Each end of a steel toolbox's body needs closing, and the same piece should fit left and right, so 60,000 a year. Measured from mid-depth, the ground and the box's outer end plane, it joins a U-shaped sheet wrapper that starts 3 mm inside that plane, is 164 mm deep outside, has its underside at height 1 mm, 5.5 mm bottom corners and a back 150 mm high, with a front lip whose inner face is 74.6 mm from mid-depth. Above it closes a lid end whose outer face lies in the same end plane and whose lower edge, a 3 mm thick fold 144 mm wide, stops at height 151.2; dust must not fall straight through that seam, and 20 kg of contents rests on this piece when the box is stood on end.

A shallow pan does the closing: its rim goes round the outside of the wrapper and laps it by 8 mm, room for a row of 4 mm spot welds. It is drawn from 1 mm DC01, then trimmed, hemmed and, once welded, powder coated. The outside corners are 6.5 mm, one sheet over the wrapper's, and the face turns into the rim with a 3 mm radius that draws easily.

Near the top the face steps in by 4.4 mm on a 30 degree slope and runs up to 158 mm. This lip stands 1.4 mm behind the lid's fold and overlaps it, so dust meets a wall. It is 138 mm wide at its foot, which keeps it 5.6 mm clear of the wrapper's front lip. Its edge is hemmed inward, away from the lid. The corners beside the lip have no such wall: between it and the wrapper's front lip, and over the last 12 mm at the back, the 1.2 mm seam opens into the box. While the box is upright the lid end stands right over the seam, and dust can only drift in. But when the box is stood on its other end these openings face up, and dust falls straight through, so the need is missed there. A plug of closed-cell foam must be stuck into each corner after coating, tight between the lip and the wrapper, behind the lid's fold and from 145 to 155 mm high.

The pan is symmetrical about mid-depth, so it fits either end.

CAD program (FreeCAD, mm):

```python
"""Body end."""

import math

import FreeCAD as App
import Part
from FreeCAD import Vector

DEPTH = 166
SEAM = 150  # height of the joint between body and lid
T = 1  # the shell's sheet
FOOT_R = 6.5
RIM, CAP_R = 11, 3  # an end cap's rim, which laps the wrapper by two spot welds' width of 4, and the radius of its edge
RIM_LAND = 3.5
BODY_SLANT = 4
HEM, HEM_R = 3.7, 0.5  # hems on the front and end edges of body and lid
LIP, STEP = 8, 4.4  # front wall and ends step in behind the lid's hems
END_STEP_W, END_STEP_Z, END_STEP_R, END_SLOPE = 152, 141.5, 12, 30  # the step in an end
END_LIP_W = 132
END_LIP_FOOT = 138
HEM_H = HEM_R + T

hem_x, hem_y = END_LIP_W / 2, SEAM + LIP - HEM_H


def prism(points, direction):
    outline = Part.makePolygon(points + points[:1])
    return Part.Face(outline).extrude(direction)


# The end cap as drawn, before it is trimmed: face on z = 0, open edge toward +y
form_y = SEAM + 4 * RIM
form = Part.makeBox(DEPTH, form_y, 2 * RIM, Vector(-DEPTH / 2, 0, 0))
foot_edges = [
    e for e in form.Edges
    if e.CenterOfMass.y < 1e-3 and abs(e.CenterOfMass.z - RIM) < 1e-3
]
form = form.makeFillet(FOOT_R, foot_edges)
face_edges = [
    e for e in form.Edges
    if e.CenterOfMass.z < 1e-3 and e.CenterOfMass.y < form_y - 1e-3
]
form = form.makeFillet(CAP_R, face_edges)

# The step in the end
run = STEP / math.tan(math.radians(END_SLOPE))
corner_x = END_STEP_W / 2 - END_STEP_R
corner_y = END_STEP_Z + END_STEP_R
step_end = form_y + RIM
step_middle = prism(
    [
        Vector(-corner_x, END_STEP_Z, 0),
        Vector(-corner_x, step_end, 0),
        Vector(-corner_x, step_end, STEP),
        Vector(-corner_x, END_STEP_Z + run, STEP),
    ],
    Vector(2 * corner_x, 0, 0),
)
step_sides = prism(
    [
        Vector(-END_STEP_W / 2, corner_y, 0),
        Vector(END_STEP_W / 2, corner_y, 0),
        Vector(END_STEP_W / 2 - run, corner_y, STEP),
        Vector(-END_STEP_W / 2 + run, corner_y, STEP),
    ],
    Vector(0, step_end - corner_y, 0),
)
step_corners = [
    Part.makeCone(END_STEP_R, END_STEP_R - run, STEP, Vector(x, corner_y, 0))
    for x in (-corner_x, corner_x)
]
step = step_middle.multiFuse([step_sides] + step_corners).removeSplitter()
form = form.cut(step).Solids[0]
step_edges = [
    e for e in form.Edges
    if abs(e.CenterOfMass.x) < DEPTH / 2 - 2 * CAP_R
    and 2 * CAP_R < e.CenterOfMass.y < SEAM + 3 * RIM
    and abs(e.Vertexes[0].Z - e.Vertexes[-1].Z) < 1e-3
]
form = form.makeFillet(CAP_R, step_edges)
inside = form.makeOffsetShape(-T, 1e-4, inter=True, join=2)
cap = form.cut(inside)

# Trim to the rim, the seam and the lip
trim = prism(
    [
        Vector(DEPTH, -1, -1),
        Vector(DEPTH, SEAM, -1),
        Vector(END_LIP_FOOT / 2, SEAM, -1),
        Vector(hem_x, hem_y, -1),
        Vector(-hem_x, hem_y, -1),
        Vector(-END_LIP_FOOT / 2, SEAM, -1),
        Vector(-DEPTH, SEAM, -1),
        Vector(-DEPTH, -1, -1),
    ],
    Vector(0, 0, RIM + 1),
)
lip_edges = [
    e for e in trim.Edges
    if abs(e.Vertexes[0].Z - e.Vertexes[-1].Z) > 1
    and abs(abs(e.CenterOfMass.x) - END_LIP_FOOT / 2) < 0.1
]
trim = trim.makeFillet(2, lip_edges)
cap = cap.common(trim)

# Slanted ends of the rim
slant_x = DEPTH / 2 - CAP_R
slant = prism(
    [
        Vector(slant_x, SEAM, RIM_LAND),
        Vector(slant_x, SEAM, RIM),
        Vector(slant_x, SEAM - BODY_SLANT, RIM),
    ],
    Vector(2 * CAP_R, 0, 0),
)
cap = cap.cut(slant).cut(slant.mirror(Vector(0, 0, 0), Vector(1, 0, 0)))

# Hem along the lip
outer_arc = Part.Arc(
    Vector(-hem_x, hem_y, STEP),
    Vector(-hem_x, hem_y + HEM_H, STEP + HEM_H),
    Vector(-hem_x, hem_y, STEP + 2 * HEM_H),
).toShape()
flange = Part.makePolygon(
    [
        Vector(-hem_x, hem_y, STEP + 2 * HEM_H),
        Vector(-hem_x, hem_y - HEM, STEP + 2 * HEM_H),
        Vector(-hem_x, hem_y - HEM, STEP + 2 * HEM_H - T),
        Vector(-hem_x, hem_y, STEP + 2 * HEM_H - T),
    ]
)
inner_arc = Part.Arc(
    Vector(-hem_x, hem_y, STEP + 2 * HEM_H - T),
    Vector(-hem_x, hem_y + HEM_R, STEP + HEM_H),
    Vector(-hem_x, hem_y, STEP + T),
).toShape()
root = Part.makeLine(Vector(-hem_x, hem_y, STEP + T), Vector(-hem_x, hem_y, STEP))
hem_outline = Part.Wire([outer_arc] + flange.Edges + [inner_arc, root])
hem = Part.Face(hem_outline).extrude(Vector(2 * hem_x, 0, 0))

result = cap.fuse(hem).removeSplitter()
Part.show(result)
```
